- Outer grip and cover of a microscope objective, 20,000 a year. Datum: front face of the mount's 23 mm flange, where the sleeve ends; distances run towards the specimen.
- Mount: male thread 22 x 0.5 mm, 1.1 to 5.1 mm; plain 20 mm body from there to 30.9 mm.
- Guide screw in the mount at 16.44 mm: its head reaches 10.5 mm radius and must not back out one 0.4 mm pitch.
- Nose: tip at 43.44 mm; 11.9 mm diameter from 42.0 back to 40.04 mm, then 15 mm with a 0.6 mm corner chamfer. It retreats 2 mm, and the slide must not meet the sleeve in the first 1.5 mm.
- Neighbouring objectives limit the diameter to 27 mm.
- Bare fingers apply about 300 N mm. Oil and ethanol reach the outside.
- Two painted colour rings must survive wiping.

Fingers, oil and ethanol call for a hard, smooth surface. I turn the sleeve from brass, polish it and plate it with nickel and chrome, masking the thread.

It is 24 mm outside and 41.44 mm long, so the nose stands 2 mm proud. The 12.7 mm opening leaves 0.4 mm round the nose. Behind it the inside widens as a cone, which clears the 15 mm shoulder and gives stray oil somewhere to gather.

A 20.05 mm pilot bore fits the mount's body and meets it before the thread starts, so the fine thread begins straight. Further back the bore is 21.46 mm, 0.23 mm above the guide screw's head. That is about half a turn of the screw, so it stays in.

The sleeve unscrews the same way as the objective, so a dab of removable thread locker holds it on the mount. It frees at 1.5 N m, five times what the fingers apply.

Two grooves, 1.3 mm wide and 0.3 mm deep, hold the paint below the surface.

The model, in build123d:

```python
"""Sleeve, lying about z: its front face is on z = 0 and its rear end, the brief's datum, on z = 41.44.

A name in _AT is a distance behind the nose's tip, which lies 2 mm ahead of the front face.
"""

import math
from build123d import *

SHOULDER_AT, BEHIND_SHOULDER = 44.74, 4.5
STROKE = 2
PITCH = 0.5
RELIEF = 1.1
UNDERCUT = 0.2
PLAY = 0.05
EDGE, LEAD = 0.15, 0.35  # chamfers of the outer rear rim and of the pilot bore's rear end
RMS_D = 20.24
RMS_PITCH = 0.706
RMS_L = 3.4
FLANGE_T = 1.3
MOUNT_AT, MOUNT_D = 12.5, 20  # the mount's front end and its plain body
SLEEVE_THREAD, SLEEVE_THREAD_L = 22, 4
STOP_THREAD, STOP_THREAD_L = 17.5, 4.2
MOUNT_SHOULDER = SHOULDER_AT - MOUNT_AT
MOUNT_FLANGE, MOUNT_L = MOUNT_SHOULDER - FLANGE_T, MOUNT_SHOULDER + RMS_L
SLEEVE_AT, SLEEVE_D, OPENING_D = 2, 24, 12.7
CONE_D, CONE_L, BEVEL_D, BEVEL_L = 15.6, 4.2, 23.8, 0.3
GROOVES_AT, GROOVE_W, GROOVE_DEPTH = (10.7, 14.2), 1.3, 0.3
FRONT_WALL, FLOOR_D, HOLLOW_L = 1, 14.6, 4.8
PILOT_D, PILOT_END = MOUNT_D + PLAY, 17  # meets the mount barrel before the thread starts
SLEEVE_BORE = SLEEVE_THREAD - 1.08 * PITCH  # the thread's core; it lies close over the guide screw's head, so that it can't back out
SLEEVE_L = SHOULDER_AT - FLANGE_T - SLEEVE_AT
BACK_T = BEHIND_SHOULDER - RMS_L
SPRING_AT = 35.8
SPRING_L = 8.5
SPIGOT_L = 3.8
STOP_AT = SPRING_AT + SPRING_L - SPIGOT_L
STOP_L = SHOULDER_AT + BEHIND_SHOULDER - STOP_AT
CAP_L = 9.7
CAP_FLOOR = 4.2
CAP_THREAD = 13
REGISTER_L = 1.5
BARREL_AT = 4.5
BARREL_L = STOP_AT - STROKE - BARREL_AT
RING_THREAD = 12
RING_THREAD_L = 4.5
RING_L = 3.5
GUIDE_THREAD = 2
GUIDE_PITCH = 0.4
SHANK_L = 1.7


def thread(male, d, z0, z1, pitch=PITCH):
    return {"male": male, "d": d, "pitch": pitch, "from": [0, 0, z0], "to": [0, 0, z1]}


THREADS = {"rms": thread(True, RMS_D, MOUNT_SHOULDER + RELIEF, MOUNT_L, RMS_PITCH),
           "mount outside": thread(True, SLEEVE_THREAD, MOUNT_FLANGE - RELIEF - SLEEVE_THREAD_L, MOUNT_FLANGE - RELIEF),
           "mount rear": thread(False, STOP_THREAD, MOUNT_L - STOP_THREAD_L, MOUNT_L),
           "sleeve": thread(False, SLEEVE_THREAD, SLEEVE_L - RELIEF - SLEEVE_THREAD_L, SLEEVE_L),
           "stop": thread(True, STOP_THREAD, SPIGOT_L, STOP_L - BACK_T - RELIEF),
           "cap": thread(False, CAP_THREAD, CAP_FLOOR + RELIEF, CAP_L - REGISTER_L - PITCH),
           "barrel front": thread(True, CAP_THREAD, 0, CAP_L - BARREL_AT - REGISTER_L - RELIEF),
           "barrel rear": thread(False, RING_THREAD, BARREL_L - RING_THREAD_L, BARREL_L),
           "ring": thread(True, RING_THREAD, 0, RING_L),
           "guide screw": thread(True, GUIDE_THREAD, -SHANK_L, -GUIDE_PITCH, GUIDE_PITCH)}


def span(name):
    return THREADS[name]["from"][2], THREADS[name]["to"][2]


def rod(d, z0, z1, mode=Mode.ADD):
    with Locations((0, 0, (z0 + z1) / 2)):
        Cylinder(d / 2, z1 - z0, mode=mode)


def bore(d, z0, z1):
    rod(d, z0, z1, Mode.SUBTRACT)


def section(*corners):
    """A half section to revolve, from (diameter, z) corners."""
    with BuildSketch(Plane.XZ) as sketch:
        with BuildLine():
            Polyline(*[(d / 2, z) for d, z in corners], close=True)
        make_face()
    return sketch.sketch


def rims(piece, *places):
    """The round edges at these (diameter, z) places."""
    return [e for e in piece.edges().filter_by(GeomType.CIRCLE)
            if any(math.dist((2 * e.radius, e.arc_center.Z), place) < 0.001 for place in places)]


with BuildPart() as p:
    revolve(section((0, 0), (CONE_D, 0), (BEVEL_D, CONE_L), (SLEEVE_D, CONE_L + BEVEL_L), (SLEEVE_D, SLEEVE_L), (0, SLEEVE_L)), Axis.Z)
    for at in GROOVES_AT:
        z0, z1, floor = at - SLEEVE_AT - GROOVE_W / 2, at - SLEEVE_AT + GROOVE_W / 2, SLEEVE_D - 2 * GROOVE_DEPTH
        revolve(section((floor, z0), (SLEEVE_D, z0), (SLEEVE_D, z1), (floor, z1)), Axis.Z, mode=Mode.SUBTRACT)
    bore(OPENING_D, 0, FRONT_WALL)
    revolve(section((0, FRONT_WALL), (FLOOR_D, FRONT_WALL), (PILOT_D, HOLLOW_L), (0, HOLLOW_L)), Axis.Z, mode=Mode.SUBTRACT)
    bore(PILOT_D, HOLLOW_L, PILOT_END)
    bore(SLEEVE_BORE, PILOT_END, SLEEVE_L)
    bore(SLEEVE_THREAD + UNDERCUT, span("sleeve")[0] - RELIEF, span("sleeve")[0])
    bore(SLEEVE_THREAD, *span("sleeve"))
    chamfer(rims(p, (PILOT_D, PILOT_END)), LEAD)
    chamfer(rims(p, (SLEEVE_D, SLEEVE_L)), EDGE)

result = p.part
```
